A 75 g battery pack is strapped under a small quadcopter and must not slide or rattle. Please design what lies between the pack and the flat underside of the frame.

The frame's lower plate is 34 mm wide at its middle, where a 12 mm strap runs round plate and pack, and 49 mm long. It has a central window 9 x 26 mm. Measured from the plate's centre, screw heads 3.5 mm across and 1.3 mm high stand down at (±10, ±11) and (±18.7, ±20.1) mm. They must not press into the pack.

In hard climbs the pack pulls away with about 6 N. The craft also lands on this spot, on grass or a hall floor. We build 1,000 a year.

Grip and a soft seat both point to rubber. Self-adhesive sheet, cut on a steel-rule die, needs no fastening of its own.

The sheet is 2 mm thick. The screw heads stand 1.3 mm down, so the pack stays 0.7 mm clear of them before the rubber is squeezed.

At 29 x 36 mm the pad surrounds the four inner heads, which sit in 4.5 mm holes with 0.5 mm of room all round. It ends 4.1 mm short of the outer four. Between each hole and the pad's long edge 2.25 mm of rubber is left, enough to peel and place the pad without tearing it. The width also stays 2.5 mm inside the plate's waist on each side. Corners are rounded to 3 mm, because square ones lift first.

CAD program (build123d, mm):

```python
"""Battery pad."""

from build123d import *

CORNERS = [(-1, -1), (1, -1), (1, 1), (-1, 1)]
PAD_W, PAD_L, PAD_T, PAD_HOLE = 29, 36, 2, 4.5
VIDEO_Y = 21
VIDEO_PATTERN = 20


def four(x, y):
    return [(a * x, b * y) for a, b in CORNERS]


INNER_SCREW = (VIDEO_PATTERN / 2, VIDEO_Y - VIDEO_PATTERN / 2)
PAD_R = 3

with BuildPart() as pad:
    with BuildSketch():
        RectangleRounded(PAD_W, PAD_L, PAD_R)
        with Locations(*four(*INNER_SCREW)):
            Circle(PAD_HOLE / 2, mode=Mode.SUBTRACT)  # room for the screw heads
    extrude(amount=PAD_T)

result = pad.part
```
